Floor plate of an indoor robot, 200 a year. Positions (x, y) are from the body's centre, x aft, mirrored in y. The shell around it is 627 x 457 inside, nose bowed R1,398.5.

Screws from above, M4: x -174, -27 at y 151; -182, 12 at 184 and 210; -291, -243 at 49; 0, 110 at 124. M5: 164, 284 at 48.

From below, heads flush, M5: -202, 90, 292 at 213.4. M6: (-176, 110), (65, 185), (-160, 78), (128, 162), (-135, 40), (-135, 120).

Casters sweep 103 mm circles at (-242, 151), rocking, and 156 mm at (224, 139). A rocking arm sweeps x -148 to -47, y 137 to 170. Beside it a 150 mm tyre, y 172 to 212, axle at x -85 and 33 above the plate, leaves sideways. The tyre travels 10 mm up and down.

The plate bears 1,000 N between supports at x -135 and 164. People lift by its edges.

The plate has to bridge 299 mm and still give the screws from above a thread. I take 5 mm S235, laser cut and powder coated. With 1,000 N at mid-span the moment is 1,000 x 299/4 = 74,750 N mm; the full 455 mm width then sees about 39 MPa, and the 334 mm neck between the wheel openings, with 65,500 N mm at its aft end, about 47.

Five millimetres gives an M5 screw nearly one diameter of thread, and takes the countersunk M5 and M6 heads flush. All holes are worked from the underside in one jig.

The outline stays 1 mm inside the shell. Caster openings are 112 mm in front, where the casters also rock, and 162 mm at the rear. Each drive opening runs out through the plate's edge, so the wheel can leave sideways; its corners are R4. Cut edges are broken 0.2 mm on both faces for the hands that lift there.

The model, in CadQuery:

```python
"""Base plate."""

import math
import cadquery as cq

LENGTH = 630
WIDTH = 460
NOSE, REAR, SIDE = -LENGTH / 2, LENGTH / 2, WIDTH / 2
BOW_R, BOW_ANGLE, CORNER_R = 1400, 8.5, 14
SHEET = 1.5
WELD_GAP = 0.1
EDGE_BREAK, THREAD_SINK = 0.2, 0.3  # on the cut edges of shell and base plate, where a hand lifts the robot, and at the threads underneath
TAB_HOLE = 15
TAB_Y = SIDE - SHEET - WELD_GAP
TAB_XS = (-202, 90, 292)
BASE_T, BASE_INSET = 5, 2.5
FRONT_POST, MID_POST = (-176, 110), (65, 185)
POSTS = [(x, side * y) for x, y in (FRONT_POST, MID_POST) for side in (-1, 1)]
TRAY_POSTS = [(x, side * y) for x, y in ((-160, 78), (128, 162)) for side in (-1, 1)]
CLEAR = {3: 3.4, 4: 4.5, 5: 5.5, 6: 6.6}  # ISO 273 medium
AXLE_X = -85
ARM_L = 50
ARM_IN = 139
ARM_T = 24
ARM_MID = ARM_IN + ARM_T / 2
FRONT_CASTER = {"x": -242, "y": ARM_MID, "wheel": 63, "width": 20, "height": 80, "trail": 20, "plate": 50, "pitch": 38, "screw": 5, "race": 36, "opening": 112}
REAR_CASTER = {"x": 224, "y": 139, "wheel": 100, "width": 25, "height": 122, "trail": 28, "plate": 60, "pitch": 46, "screw": 6, "race": 44, "opening": 162}
CASTERS = [(kind, kind["x"], side * kind["y"]) for kind in (FRONT_CASTER, REAR_CASTER) for side in (-1, 1)]
BRACKET_HOLES = (120, 96)
CROSS_SCREW_YS = (-120, -40, 40, 120)
PIVOT_X = AXLE_X - ARM_L
BUFFER_XS = (-174, -27)
GUARD_Y = 197
GUARD_HOLES = (194, 26)
DRIVE_OPENING = [(-71, 134), (43, 134), (43, 167), (81, 167), (81, WIDTH), (-81, WIDTH), (-81, 167), (-71, 167)]  # from the axle; open to the side, for a change of wheel
LIDAR_X = -267
STAND_HOLES = (48, 98)
BATTERY_X = 55
HOOD_HOLES = (110, 248)


def grid(centre, pitch):
    """The four corners of a hole pattern."""
    return [(centre[0] + sx * pitch[0] / 2, centre[1] + sy * pitch[1] / 2) for sx in (-1, 1) for sy in (-1, 1)]


SIDES = (-1, 1)  # left, right
BUFFER_PLACES = [(x, side * ARM_MID) for side in SIDES for x in BUFFER_XS]
CROSS_SCREWS = [(PIVOT_X, y) for y in CROSS_SCREW_YS]
TAB_SCREWS = [(x, side * (TAB_Y - TAB_HOLE)) for side in SIDES for x in TAB_XS]
BRACKET_SCREWS = grid((REAR_CASTER["x"], 0), BRACKET_HOLES)
GUARD_SCREWS = [p for side in SIDES for p in grid((AXLE_X, side * GUARD_Y), GUARD_HOLES)]
STAND_SCREWS = grid((LIDAR_X, 0), STAND_HOLES)
HOOD_SCREWS = grid((BATTERY_X, 0), HOOD_HOLES)
BASE_TAPPED = {4: BUFFER_PLACES + GUARD_SCREWS + STAND_SCREWS + HOOD_SCREWS, 5: BRACKET_SCREWS}
BASE_SUNK = {5: TAB_SCREWS, 6: POSTS + TRAY_POSTS + CROSS_SCREWS}


def plan(height, inset=0.0, least_r=4):
    """A slab with the body's outline from above, moved in by inset."""
    r, corner_r = BOW_R - inset, max(CORNER_R - inset, least_r)
    a = math.radians(BOW_ANGLE) - (corner_r + inset - CORNER_R) / BOW_R
    bow_x, bow_y = NOSE + BOW_R - r * math.cos(a), r * math.sin(a)
    side, rear = SIDE - inset, REAR - inset
    corner_x = bow_x + (side - bow_y) * math.tan(a)
    return (
        cq.Workplane("XY")
        .moveTo(bow_x, bow_y)
        .threePointArc((NOSE + inset, 0), (bow_x, -bow_y))
        .lineTo(corner_x, -side)
        .lineTo(rear, -side)
        .lineTo(rear, side)
        .lineTo(corner_x, side)
        .close()
        .extrude(height)
        .edges("|Z")
        .edges(">Y or <Y")
        .fillet(corner_r)
    )


def underside(body, places):
    """Places on the lower face, looking up at it, so with y reversed."""
    return body.faces("<Z").workplane(origin=(0, 0, 0)).pushPoints([(x, -y) for x, y in places])


brushed = True

part = plan(BASE_T, BASE_INSET)
for kind, x, y in CASTERS:
    part = part.cut(cq.Workplane("XY").center(x, y).circle(kind["opening"] / 2).extrude(BASE_T))
for side in SIDES:
    opening = (
        cq.Workplane("XY")
        .polyline([(AXLE_X + x, side * y) for x, y in DRIVE_OPENING])
        .close()
        .extrude(BASE_T)
        .edges("|Z")
        .fillet(4)
    )
    part = part.cut(opening)
if brushed:  # outline and openings, on both faces
    part = part.faces("|Z").edges().chamfer(EDGE_BREAK)
for d, places in BASE_TAPPED.items():  # their mouths lie open underneath
    part = underside(part, places).cskHole(d, d + 2 * THREAD_SINK, 90)
for d, places in BASE_SUNK.items():  # clearance holes for ISO 10642 screws
    part = underside(part, places).cskHole(CLEAR[d], 2.24 * d, 90)

result = part
```
